Two of these arms per mower let a greenkeeper tilt the bar that holds the bedknife, and so set the knife against the reel. With y rearward and z up from the reel's axis, the bar's upstanding leg is 10 mm thick, leans forward by 5° and has its top rear corner at (96, -31). The bar tilts by up to 2° about (82, -70), which carries the arms' tops forward. An M10 adjusting bolt runs along y at z = 139. A 20 mm spring on it pushes rearward with 235 N from y = 72, and a nut behind, at y = 94, holds against it. A sheet shield slopes from (41, 107) down to (95, 54), and the arm must pass behind it. A clip for the reel motor's cable needs an M5 thread in the rear edge near (106, 92). Grass and water get everywhere. The yearly number is 600.

The arm is a lever, bent to get round the shield. I cut it by laser from 20 mm S235 plate: the profile is free, and the steel welds to the bar.

Its foot hooks over the leg's top edge by 7 mm and laps 19 mm down the rear face, so it finds its own place before welding. From there it rises behind the shield, then leans forward to a head 22 mm deep, between spring and nut. The front edge passes the shield's lower bend with about 7 mm to spare, of which tilting the bar by 2° takes about 4.

The bolt's hole is 12 mm, drilled through the head from edge to edge. The 2 mm of play lets the M10 bolt stay straight while the arm tilts, and 4 mm of steel is left on each side.

The spring's whole 235 N would bend the arm hardest just above the bar: 235 N × 170 mm on a section 24 mm deep gives 21 MPa. Tilting the bar by 2° squeezes the spring by 7 mm more and so raises its force, but even twice the force would give only 42 MPa, where this plate yields at 225 MPa, so the arm hardly flexes. The clip's M5 hole is 12 mm deep. Both arms have it, so left and right are the same piece.

The part in build123d (millimetres):

```python
"""Adjuster arm, drawn flat from the reel's axis: x is the brief's y (rearward), y is its z (up), and z runs across the mower."""

import math
from functools import cache
from build123d import *

REEL_D = 177
CROSSBAR_AT = (-7, 139)
KNIFE_EDGE_Y, KNIFE_GAP, KNIFE_TILT = 8, 0.03, 5  # the heel rises, so that it clears the turf
KNIFE_EDGE = (KNIFE_EDGE_Y, -math.sqrt((REEL_D / 2 + KNIFE_GAP) ** 2 - KNIFE_EDGE_Y ** 2))
BEDBAR_Y = 93
BEDBAR_SIZE = 50
BEDBAR_STOCK = 1
ADJUSTER_ARM_T = 20
ADJUSTER_Y = (72, 94)
ADJUSTER_BACK = [(123, 50), (ADJUSTER_Y[1], 122)]
CLIP_AT, CLIP_TAP = 45, 12  # the thread for the cable's clip lies so far up the arm's sloping back, and its hole is so deep


def outline(points, radius=0, plane=Plane.XY):
    """A closed outline, its corners rounded."""
    if sum(a[0] * b[1] - a[1] * b[0] for a, b in zip(points, [*points[1:], points[0]])) < 0:
        points = points[::-1]
    with BuildSketch(plane) as sketch:
        Polygon(*points, align=None)
        if radius:
            fillet(sketch.vertices(), radius)
    return sketch.sketch


def at(point, way, across=None):
    return Location(Plane(point, x_dir=across, z_dir=way))


ARM_SLOPE = (Vector(ADJUSTER_BACK[1]) - ADJUSTER_BACK[0]).normalized()
CLIP_SEAT = at(ARM_SLOPE * CLIP_AT + ADJUSTER_BACK[0], ARM_SLOPE.cross(Vector(0, 0, 1)), ARM_SLOPE)


def by_knife(y, z):
    """From the knife's edge, along its top and square to it, to y and z from the reel's axis."""
    return tuple(Vector(KNIFE_EDGE) + Vector(y, z).rotate(Axis.Z, KNIFE_TILT))[:2]


@cache
def make_adjuster_arm():
    (front, rear), top, back = ADJUSTER_Y, BEDBAR_SIZE - BEDBAR_STOCK, BEDBAR_Y
    seat = [by_knife(*p) for p in ((back - 7, top), (back, top), (back, top - 19), (back + 4, top - 19))]
    points = [*seat, (121, -20), *ADJUSTER_BACK, (rear, 153), (front, 153), (front, 122), (102, 55), (98, 0), (94, -20)]
    with BuildPart() as arm:
        extrude(outline(points), ADJUSTER_ARM_T / 2, both=True)
        with Locations(at((front, CROSSBAR_AT[1], 0), (1, 0, 0))):
            Hole(12 / 2)
        with Locations(CLIP_SEAT):
            Hole(5 / 2, CLIP_TAP)  # for the lead's clip
    return arm.part


result = make_adjuster_arm()
```
